The control board of a pool robot sits above its lithium pack in a sealed case. Design the piece that carries the board and holds the pack down.

Datum: the top of the deck that the pack lies on, at its middle. The pack is 111 x 68 mm and 19.5 high, with a protection board standing 3.5 mm out of its +y side for x within ±28. A foam pad, 96 x 44 x 3.5 mm, goes between pack and carrier. The deck has 3.2 mm holes at x ±44, y ±40, over bosses that take 2.9 x 13 screws with 5.5 mm heads. The board is 84 x 70 x 1.6 mm, with holes at x ±37, y ±30 for 2.9 x 8 screws. Its underside must lie at 29.5 mm, so that its lamp meets a light pipe. Walls stand at y ±45.6 and x ±60. Battery and motor leads come up past the sides. No screw may ever reach a cell. Quantity: 40,000 a year.

A table on four legs fits what is there: the legs stand beside the pack on the deck's own screw holes, so the same four screws hold deck and carrier. The legs are hollow from above, 6.2 mm inside at the foot, and the screw heads sit on a 2.5 mm floor at the bottom. That way 13 mm screws still reach well into the bosses.

The plate's underside is at 22 mm. It squeezes the 3.5 mm foam pad by 1 mm against the pack, which holds it without loading the cells hard.

Four posts lift the board 5 mm off the plate, clear of its solder tails. Their pilot holes stop 0.5 mm short of the plate's underside, and a 1 mm pad under each adds to that. So 1.5 mm of plastic stays between a screw's hole and the cells.

The plate is 102 x 73 mm with ears only at the legs, which leaves the sides open for the leads. V0-grade PC-ABS, injection moulded, resists fire next to the pack.

The model, in build123d:

```python
"""Board carrier. Heights count from the ground under the robot: the brief's datum, the top of the deck, lies at z = 138.5."""

import math
from build123d import *

SIGNS = (-1, 1)
QUARTERS = [(sx, sy) for sx in SIGNS for sy in SIGNS]
PILOT_SMALL = 2.3
CLEAR_SMALL = 3.2
PIN_DRAFT = 0.6
DECK_Z, DECK_T, DECK_SCREW = 136, 2.5, (44, 40)
PACK = (111, 68, 19.5)  # six 18650 cells side by side
CARRIER_Z = 160.5
BOARD_Z = 168
BOARD_SCREW = (37, 30)


def tan(degrees):
    return math.tan(math.radians(degrees))


def turned(profile, at=Plane.XY, arc=360):
    """A profile of (radius, height) or (radius, height, corner radius), revolved about the normal of a plane."""
    with BuildPart() as body:
        with BuildSketch(Plane.XZ) as section:
            Polygon(*[p[:2] for p in profile], align=None)
            for p in profile:
                if len(p) == 3:
                    fillet(section.vertices().sort_by_distance((p[0], p[1], 0))[0], p[2])
        revolve(axis=Axis.Z, revolution_arc=arc)
    return body.part.moved(Location(at))


def post(x, y, z0, z1, d, draft=1.0):
    """A boss or a cored hole: d across at z1, growing toward its root at z0."""
    return turned([(0, z0), (d / 2 + abs(z1 - z0) * tan(draft), z0), (d / 2, z1), (0, z1)], Plane((x, y, 0)))


def pilot(x, y, z0, z1, d):
    """A cored hole for a thread-forming screw, with its mouth at z0."""
    return post(x, y, z0, z1, d + 0.1 - 2 * abs(z1 - z0) * tan(PIN_DRAFT), PIN_DRAFT)


def raised(face, z0, z1, draft=1.0, at=Plane.XY):
    """An outline at z0, extruded to z1 and drawing in by the draft."""
    with BuildPart() as body:
        extrude(face, amount=abs(z1 - z0), dir=(0, 0, 1), taper=draft)
        if z1 < z0:
            mirror(about=Plane.XY, mode=Mode.REPLACE)
    return body.part.moved(Location(at.offset(z0)))


def deck_plan(half_x):
    """A plate between the side walls, with an ear for each of the four screws."""
    x, y = DECK_SCREW
    with BuildSketch() as plan:
        RectangleRounded(2 * half_x, PACK[1] + 4.6, 4)
        with Locations(*[(sx * x, sy * (y - 5)) for sx, sy in QUARTERS]):
            SlotOverall(20, 10, rotation=90)
    return plan.face()


top, foot = CARRIER_Z + DECK_T, DECK_Z + DECK_T
with BuildPart() as carrier:
    add(raised(deck_plan(DECK_SCREW[0] + 7), top, CARRIER_Z))
    add([post(sx * DECK_SCREW[0], sy * DECK_SCREW[1], CARRIER_Z + 0.5, foot, 9.2, 0.7) for sx, sy in QUARTERS])
    add([post(sx * BOARD_SCREW[0], sy * BOARD_SCREW[1], top - 0.5, BOARD_Z, 6.2) for sx, sy in QUARTERS])
    add([post(sx * BOARD_SCREW[0], sy * BOARD_SCREW[1], CARRIER_Z + 0.5, CARRIER_Z - 1, 5) for sx, sy in QUARTERS])  # shield the cells
    for sx, sy in QUARTERS:
        add(post(sx * DECK_SCREW[0], sy * DECK_SCREW[1], top + 1, foot + DECK_T, 6.2, 0.7), mode=Mode.SUBTRACT)
        add(post(sx * DECK_SCREW[0], sy * DECK_SCREW[1], foot + 3, foot - 1, CLEAR_SMALL), mode=Mode.SUBTRACT)
        add(pilot(sx * BOARD_SCREW[0], sy * BOARD_SCREW[1], BOARD_Z + 1, CARRIER_Z + 0.5, PILOT_SMALL), mode=Mode.SUBTRACT)

result = carrier.part
```
